We need the weather cover for the battery bay of a sprayer drone. Take the plane of its rim as z = 0 and the aircraft's centre as origin, x forward.

The rim rests on a foam ring, a regular octagon 355 mm over its outer flats and 7 mm wide, with corners rounded to 66.5 mm. One flat faces x. Four quarter-turn studs hold the cover down at x = ±108, y = ±56. Their 16 mm heads bear on its top at z = 71.6, and an 8 mm collar under each head passes through. A rubber washer, 14 mm across and 1.5 mm thick, is glued under the roof at each hole; it grips the stud, keeps it with the cover and keeps rain out.

Two battery packs fill 190 x 155 mm in the middle, straps included, up to z = 66. Rotor wash loads the cover with 300 Pa. It sees rain, sun and crop chemicals, and comes off at every battery change. We build 200 a year.

The cover must be light, shed water and survive daily handling; strength hardly counts. 300 Pa on about 0.10 m² lifts with 31 N, or 8 N at each stud.

I thermoform it in ASA, which stands sunlight. One simple tool serves 200 a year. The wall is 2 mm.

The outline is an octagon 352 mm over its flats, so the rim stands on the foam ring, 1.5 mm inside its outer edge. The walls lean in at 30°. They release easily from the tool, shed rain, and still pass the packs' upper corners with well over 10 mm to spare.

The roof is flat at 71.6 mm, where the stud heads need it, and clears the straps by about 3.5 mm. A 10 mm radius joins roof and walls, because a sharp edge would thin the sheet. The four holes are 10 mm, which gives the 8 mm collars 1 mm each way. A trimmed forming holds a hole's place to about 0.5 mm, and ASA that the sun warms by 40 K carries each hole, 122 mm from the centre, another 0.46 mm outward; 8.5 mm holes would leave only 0.25 mm for both. The 16 mm heads still lap the edge by 3 mm, or by 2 mm where a hole sits the full 1 mm off, and the 14 mm washers keep a ring 2 mm wide for their glue.

The model, in FreeCAD:

```python
"""Canopy."""

import math
import FreeCAD as App
import Part
from FreeCAD import Vector

ARMS = 8
ARM_Z = 425
ARM_ANGLES = [360 / ARMS * (k + 0.5) for k in range(ARMS)]
BLOCK = 40
DECK_Z = ARM_Z + BLOCK / 2
HULL_A, HULL_CORNER, HULL_WALL = 176, 65, 2
TOP_Z = 520
CANOPY_SLOPE = 30
CANOPY_EDGE = 10
GASKET_T = 5
GASKET_SQUEEZE = 1.6
CANOPY_Z = DECK_Z + GASKET_T - GASKET_SQUEEZE
BAY_L = 198
BUMPER_D = 18
CANOPY_POSTS = [(side * (BAY_L + BUMPER_D) / 2, y) for side in (-1, 1) for y in (-56, 56)]
CANOPY_HOLE = 10  # 1 mm round the studs' 8 mm collars, for trimming and the sun's warmth


def octagon(apothem, corner, z):
    half = 180 / ARMS
    reach = (apothem - corner) / math.cos(math.radians(half))
    arcs = []
    for angle in ARM_ANGLES:
        a = math.radians(angle)
        center = Vector(reach * math.cos(a), reach * math.sin(a), z)
        arcs.append(Part.makeCircle(corner, center, Vector(0, 0, 1), angle - half, angle + half))
    edges = []
    for k, arc in enumerate(arcs):
        following = arcs[(k + 1) % ARMS]
        edges += [arc, Part.makeLine(arc.Vertexes[-1].Point, following.Vertexes[0].Point)]
    return Part.Wire(edges)


def canopy_body(inset):
    slant = inset / math.cos(math.radians(CANOPY_SLOPE))
    apothem, corner = HULL_A - slant, HULL_CORNER - slant
    height = TOP_Z - CANOPY_Z - inset
    taper = height * math.tan(math.radians(CANOPY_SLOPE))
    body = Part.makeLoft([octagon(apothem, corner, 0), octagon(apothem - taper, corner - taper, height)], True, True)
    top_edges = [e for e in body.Edges if e.CenterOfMass.z > height - 0.001]
    return body.makeFillet(CANOPY_EDGE - inset, top_edges)


canopy = canopy_body(0).cut(canopy_body(HULL_WALL))
for x, y in CANOPY_POSTS:
    canopy = canopy.cut(Part.makeCylinder(CANOPY_HOLE / 2, TOP_Z - CANOPY_Z + 10, Vector(x, y, 0)))

result = canopy
Part.show(result)
```
